- Shaft of a small stepper motor with encoder, brake and belt pulley in a row. Speed 3,000 rpm.
- Datum: encoder end, with distances toward the pulley.
- Code wheel: 4 mm bore, pressed on from 0.15 to 4.65 mm.
- Bearings 695, 5 mm bore, 4 mm wide: at 7.4 and 51.9 mm, pressed on from either end against shoulders; a third at 92.4 mm slides into place.
- Rotor: 6.03 mm bore, 30 mm long, from 17.4 mm. It holds a magnet between two toothed halves.
- Brake hub: 5 mm bore, M3 set screw at 62.25 mm.
- Brake magnet: the shaft passes its core through a 5.6 mm hole. It must not draw flux from either magnet.
- Pulley: 5 mm bore, from 100.4 to 110.9 mm, two M3 set screws at 103.4 mm.
- Loads: 0.11 N m; allow 40 N of belt pull at 108 mm.
- 5,000 needed yearly.

A plain steel shaft would short the rotor's magnet and leak the brake's flux, so this one is non-magnetic 303 stainless. It is turned on a centre, and its seats are ground.

The thickest part, 6 mm, lies between the first two bearings. It takes the rotor, and its ends are the bearings' shoulders at 11.4 and 51.9 mm. Under those bearings the shaft is 5.006 mm for a press fit. From 55.9 mm on it is 4.98 mm, so hub, third bearing and pulley slide to their places. The tail is 4.025 mm to grip the code wheel.

Two flats, 5 mm long, lie under the brake hub's set screw and one of the pulley's, so torque doesn't rest on friction alone.

Total length is 111 mm. Belt pull bends the shaft most at the third bearing: 40 × 13.7 / 12.1 = 45 MPa, modest for this steel.

The part in CadQuery (millimetres):

```python
"""Motor shaft."""

import math
import cadquery as cq

GRIP = 0.025
BREAK = 0.3
CENTRE_DEEP = 1.4  # a shaft's centre hole
B695_WIDE = 4
BODY_L = 389.5
BOX_BOSS_L = 6.5
SHAFT_D, SHAFT_FLAT, SHAFT_FLAT_L, SHAFT_END_Y = 5, 0.5, 5, 408.6
SLIDE_D, JOURNAL_D = SHAFT_D - 0.02, SHAFT_D + 0.006  # f7 where a hub slides on, m5 under a pressed bearing
PULLEY_SCREW_Z = 3
PULLEY_SPACER_L = 4
HOUSING_L = 42
DRIVE_CAP_L = 9
STACK_L = 30
MOTOR_FACE_Y = BODY_L + BOX_BOSS_L
HOUSING_Y = MOTOR_FACE_Y - HOUSING_L
DRIVE_CAP_Y = HOUSING_Y - DRIVE_CAP_L
STACK_Y = DRIVE_CAP_Y - STACK_L
TAIL_SEAT_Z = 10
DRIVE_SEAT_Z = 9
WAVE_T = 0.5
ROTOR_SEAT_D = 6
TAIL_BEARING_Y = STACK_Y - TAIL_SEAT_Z
DRIVE_BEARING_Y = DRIVE_CAP_Y + DRIVE_SEAT_Z - WAVE_T - B695_WIDE
SHAFT_Y, SHAFT_TAIL_D, SHAFT_TAIL_L = 297.6, 4, 7
SHAFT_L = SHAFT_END_Y - SHAFT_Y
ROTOR_SEAT = (TAIL_BEARING_Y + B695_WIDE - SHAFT_Y, DRIVE_BEARING_Y - SHAFT_Y)
JOURNAL_END = ROTOR_SEAT[1] + B695_WIDE
BRAKE_ROOM_L = 36
BRAKE_HUB_Y = DRIVE_BEARING_Y + B695_WIDE  # the brake's hub: a nose on the bearing, a collar, and a square that drives the disc
BRAKE_HUB_NOSE_L = 4
BRAKE_HUB_SQUARE_Z = 8.7
BRAKE_HUB_SCREW_Z = (BRAKE_HUB_NOSE_L + BRAKE_HUB_SQUARE_Z) / 2
MOTOR_PULLEY_Y = HOUSING_Y + BRAKE_ROOM_L + B695_WIDE + PULLEY_SPACER_L
SHAFT_FLATS_Z = (BRAKE_HUB_Y + BRAKE_HUB_SCREW_Z - SHAFT_Y, MOTOR_PULLEY_Y + PULLEY_SCREW_Z - SHAFT_Y)


def slope(degrees):
    return math.tan(math.radians(degrees))


def shaft_flat(z):
    """The flat for a set screw, on top of a 5 mm shaft."""
    return cq.Workplane("XY", origin=(0, SHAFT_D / 2, z)).box(SHAFT_D, 2 * SHAFT_FLAT, SHAFT_FLAT_L)


tail = SHAFT_TAIL_D + GRIP
profile = [
    (0, 0),
    (tail / 2 - BREAK, 0),
    (tail / 2, BREAK),
    (tail / 2, SHAFT_TAIL_L),
    (JOURNAL_D / 2 - BREAK, SHAFT_TAIL_L),
    (JOURNAL_D / 2, SHAFT_TAIL_L + BREAK),
    (JOURNAL_D / 2, ROTOR_SEAT[0]),
    (ROTOR_SEAT_D / 2, ROTOR_SEAT[0]),
    (ROTOR_SEAT_D / 2, ROTOR_SEAT[1]),
    (JOURNAL_D / 2, ROTOR_SEAT[1]),
    (JOURNAL_D / 2, JOURNAL_END),
    (SLIDE_D / 2, JOURNAL_END),
    (SLIDE_D / 2, SHAFT_L - BREAK),
    (SLIDE_D / 2 - BREAK, SHAFT_L),
    (CENTRE_DEEP * slope(30), SHAFT_L),
    (0, SHAFT_L - CENTRE_DEEP),
]
shaft = cq.Workplane("XZ").polyline(profile).close().revolve(360, (0, 0, 0), (0, 1, 0))
for z in SHAFT_FLATS_Z:
    shaft = shaft.cut(shaft_flat(z))

result = shaft
```
